Wearers of a prosthetic leg kneel on this pad, which is fixed round the top of a removable shin cover. Measured down from the cover's top edge, the cover is 89 mm deep and 78 wide at the edge, 105 × 84 at 42 mm, and 115 × 88 at 67 mm. Behind a line some 16 to 21 mm behind the shin's axis it is open, so that the knee can bend. A round fitting of up to 51 mm stands in the opening above the edge, centred 2 mm ahead of the axis when the leg is straight. The shoe's toe reaches about 200 mm ahead of the axis, some 490 mm below the edge, and rests on the ground when the wearer kneels. The pad may have to take a 150 kg wearer, or 1,470 N, on hard ground and in the wet. Quantity: 3,000 a year.

Kneeling asks for something soft that doesn't tear, so I mould the pad in TPU. Inside it follows the cover with a 0.2 mm gap for adhesive.

The load lands on a shield in front, about 70 mm wide at its top and 64 mm tall. With the toe down the shin slopes by about 17°. A low shield that follows the pad, raised by up to 1.8 mm, would let the roll above touch some 3 mm earlier, on a narrow strip that is pressed harder. So the shield runs up to the roll and slopes with the ground, from 1 mm proud of the pad there to 8.4 mm proud at 44 mm below the cover's edge, and touches down about 1 mm before the roll. If half of this sloping face's roughly 2,900 mm² bears, 1,470 N press it with about 1 MPa.

The top is a thick roll, about 13 mm through at the flanks. It reaches inward over the cover's edge, so that no thin rim meets the thigh or the ground, and still leaves a mouth 62 mm wide for the fitting. A sunk facet in each flank thins the wall there. The back is cut open along the cover's own edge. The raised shield is the thickest section: about 10 mm solid at 44 mm below the cover's edge, while the roll is only 7 mm high. Fed from the roll, through the 5 mm or so of wall under it, the shield would sink or form voids. So the mould is gated at the shield's lower end, which is still about 9 mm thick and clear of the face that meets the ground. The roll is then packed through that wall and may sink slightly, but it no longer meets the ground first.

The model, in CadQuery:

```python
"""Knee guard. The origin lies on the shin's axis, 287 below the cover's top edge; x points forward and z up."""

import math
import cadquery as cq

BOND = 0.1  # half the glue line
CAP_CORNER = 2.5
PROTECTOR_ROWS = [(0, -29, 30, 29, 2.2), (20, -40, 32, 32, 2.2), (40, -50, 35, 35, 2.3), (67, -61, 41, 40, 2.3), (94, -70, 46, 44, 2.3), (121, -76, 50, 47, 2.4), (149, -78, 53, 48, 2.4), (172, -74, 54, 48, 2.4),
                  (195, -69, 54, 46, 2.5), (220, -63, 52, 44, 2.5), (245, -55, 50, 42, 2.6), (262, -51, 47, 40.5, 2.6), (287, -47, 42, 39, 2.6)]
PROTECTOR_RIM = [(-8, 296), (-18, 286), (-18, 268), (-16, 245), (-21, 216), (-38, 194), (-57, 172), (-85, 152)]
KNEECAP_ROWS = [(208, -67, 55, 47, 2.5), (220, -65, 54, 46, 2.5), (245, -58, 52, 46, 2.6), (274, -53, 48, 46, 2.6), (284, -52, 47, 46, 2.6), (290, -49, 44, 44, 2.6), (293, -46, 41, 41, 2.6), (294, -43, 38, 38, 2.6)]
KNEECAP_MOUTH = [(286, -38, 31, 32, 2.9), (290, -38, 30, 31, 2.9), (293, -39, 31, 32, 2.8), (295, -42, 35, 36, 2.7)]  # inside its rolled top edge
KNEECAP_PANEL = [(0, 223), (14, 226), (25, 235), (32, 251), (35, 292)]  # the shield, as (half width, z)
KNEECAP_PANEL_RISE = [(212, 6), (243, 8.4), (250, 7.1), (274, 3.1), (284, 1), (290, -1.5)]  # (z, rise): from 243 to 284 it slopes with the ground, at 17 degrees to the shin, then it runs into the roll
KNEECAP_SEAM = [(-33, 260), (-7, 248), (17, 237), (35, 225), (62, 217)]
KNEECAP_FACET = [(42.5, [(-7, 277), (-5, 264), (29, 247), (19, 272)]), (47, [(-13, 285), (-10, 261), (35, 238), (23, 279)])]  # its floor and its mouth, as (y, corners)


def polar(radius, angle):
    return radius * math.cos(math.radians(angle)), radius * math.sin(math.radians(angle))


def row_at(rows, at):
    """The row at that place, on curves that pass through the given rows and never overshoot them."""
    k = max(0, min(len(rows) - 2, sum(r[0] <= at for r in rows) - 1))
    rate = lambda i, c: (rows[i + 1][c] - rows[i][c]) / (rows[i + 1][0] - rows[i][0])

    def slope(i, c):
        p, q = rate(max(i - 1, 0), c), rate(min(i, len(rows) - 2), c)
        return 2 * p * q / (p + q) if p * q > 0 else 0

    h = rows[k + 1][0] - rows[k][0]
    t = (at - rows[k][0]) / h
    return [(1 + 2 * t) * (1 - t) ** 2 * rows[k][c] + t * (1 - t) ** 2 * h * slope(k, c) + t * t * (3 - 2 * t) * rows[k + 1][c] + t * t * (t - 1) * h * slope(k + 1, c) for c in range(1, len(rows[0]))]


def spot(rows, z, bearing, wall=0.0):
    """The point of a sculpted body at height z and that bearing from the front, a wall's thickness inside its skin."""
    def on_skin(z, bearing):
        rear, front, half, n = row_at(rows, z)
        c, s = polar(1, bearing)
        r = (abs(c) ** n + abs(s) ** n) ** (-1 / n)
        return cq.Vector((rear + front) / 2 + (front - rear) / 2 * r * c, half * r * s, z)

    wall = wall(z, bearing) if callable(wall) else wall
    if not wall:
        return on_skin(z, bearing)
    along = (on_skin(z, bearing + 1) - on_skin(z, bearing - 1)).normalized()
    out = cq.Vector(along.y, -along.x, 0)
    low, high = max(z - 3, rows[0][0] - 1), min(z + 3, rows[-1][0] + 1)
    return on_skin(z, bearing) - out * (wall * math.hypot(1, (on_skin(high, bearing) - on_skin(low, bearing)).dot(out) / (high - low)))


def ring(points):
    """A smooth closed curve through the points, in a left and a right half."""
    n = len(points)
    way = lambda k: (points[(k + 1) % n] - points[k - 1]) * (2 / 3) - (points[(k + 2) % n] - points[k - 2]) * (1 / 12)
    return cq.Wire.assembleEdges([cq.Edge.makeSpline([points[k % n] for k in range(a, a + n // 2 + 1)], tangents=[way(a), way((a + n // 2) % n)], parameters=list(range(n // 2 + 1)), scale=False) for a in (0, n // 2)])


def sections(rows, wall=0.0, low=None, high=None, count=26, points=32):
    """Level sections of a sculpted body, evenly spaced along its skin."""
    low, high = rows[0][0] if low is None else low, rows[-1][0] if high is None else high
    fine = [low + (high - low) * k / 2000 for k in range(2001)]
    sizes, run = [row_at(rows, z)[:3] for z in fine], [0]
    for a, b in zip(sizes, sizes[1:]):
        run.append(run[-1] + math.hypot(fine[1] - fine[0], 2 * max(abs(v - u) for u, v in zip(a, b))))
    levels = [fine[min(sum(s < run[-1] * k / (count - 1) for s in run), 2000)] for k in range(count)]
    return [ring([spot(rows, z, 360 * k / points, wall) for k in range(points)]) for z in levels]


def loft(wires):
    return cq.Workplane(obj=cq.Solid.makeLoft(wires))


def beyond(curve, *corners, half=120):
    """All that lies between a curve of the side view and the given corners."""
    return (
        cq.Workplane("XZ")
        .moveTo(*curve[0])
        .spline(curve[1:], includeCurrent=True)
        .polyline(corners, includeCurrent=True)
        .close()
        .extrude(half, both=True)
    )


def window(outline):
    points = [(-y, z) for y, z in outline[:0:-1]] + outline
    return cq.Workplane("YZ").moveTo(*points[0]).spline(points[1:], includeCurrent=True).close().extrude(130)


def protector_opening():
    return beyond(PROTECTOR_RIM, (-110, PROTECTOR_RIM[-1][1]), (-110, 310), (PROTECTOR_RIM[0][0], 310))


def guard_skin():
    """The knee guard's outside: a pad with a rolled top, a raised shield on which the wearer kneels, and a deep facet in each flank."""
    shield = window(KNEECAP_PANEL).intersect(
        loft(sections(KNEECAP_ROWS, lambda z, _: -row_at(KNEECAP_PANEL_RISE, z)[0], KNEECAP_PANEL_RISE[0][0], KNEECAP_PANEL_RISE[-1][0], count=20))
    )
    skin = loft(sections(KNEECAP_ROWS, count=36)).union(shield)
    for way in (-1, 1):
        facet = [
            cq.Sketch().polygon([*corners, corners[0]]).vertices().fillet(CAP_CORNER).moved(cq.Location(cq.Vector(0, 0, -way * y)))
            for y, corners in KNEECAP_FACET
        ]
        skin = skin.cut(cq.Workplane("XZ").placeSketch(*facet).loft())
    return skin.cut(beyond(KNEECAP_SEAM, (KNEECAP_SEAM[-1][0], 190), (-80, 190), (-80, KNEECAP_SEAM[0][1])))


def guard_room():
    """The top of the shin cover with a glue line round it, and the mouth above."""
    gap = 2 * BOND
    cover = loft(sections(PROTECTOR_ROWS, -gap, KNEECAP_ROWS[0][0], PROTECTOR_ROWS[-1][0] + gap, count=14))
    return cover.union(loft(sections(KNEECAP_MOUTH, count=9)))


guard = guard_skin().cut(guard_room()).cut(protector_opening())

result = guard
```
